- Leads a 6 mm control cable across the open cage of a pipe carrier into its sealed nose, and is part of that dry room.
- Two end plates face each other 405 mm apart. Each has a centring seat of 18.2 mm bore, whose floor lies 4 mm below the face.
- Round each seat's mouth is a groove of 23 mm diameter, 2 mm deep, for a seal.
- Drive thrust moves the plates up to 0.7 mm apart, and heat adds 0.2 mm. The joint must stay tight.
- A moving plate passes along it with a 20 mm hole.
- Condensation, resin vapour and air at 90 °C.
- No load except the cable's weight. 60 a year.

A plain tube does all of this, so it is drawn 6063 tube, 18 mm outside with a 1.5 mm wall, sawn to length and anodised. The 15 mm bore passes the 6 mm cable easily, and the outside clears the moving plate's hole by 1 mm all round.

The seat floors are 405 + 2 × 4 = 413 mm apart. The tube is 412 mm long, so it can't be clamped between the plates. When the plates spread by 0.9 mm, a centred tube still reaches 1 mm into each seat.

The ends have no thread, flange or groove. A bead of silicone fills the ring between the 18 mm tube and the 23 mm groove. At 2.5 mm wide it can shear with the plates' movement, where a rigid joint would crack or pull loose.

CAD program (build123d, mm):

```python
"""Conduit. Part of the dry room of the nose. A bead of silicone in each plate seals it and gives as the thrust spreads the plates."""

from build123d import *

TAIL_FACE, NOSE_FACE = -260, 145  # the inner faces of the end plates
CONDUIT = 18
CONDUIT_WALL = 1.5
CONDUIT_SEAT = 4
CONDUIT_PLAY = 1

with BuildPart() as part:
    with BuildSketch():
        Circle(CONDUIT / 2)
        Circle(CONDUIT / 2 - CONDUIT_WALL, mode=Mode.SUBTRACT)
    extrude(amount=NOSE_FACE - TAIL_FACE + 2 * CONDUIT_SEAT - CONDUIT_PLAY)

result = part.part
```
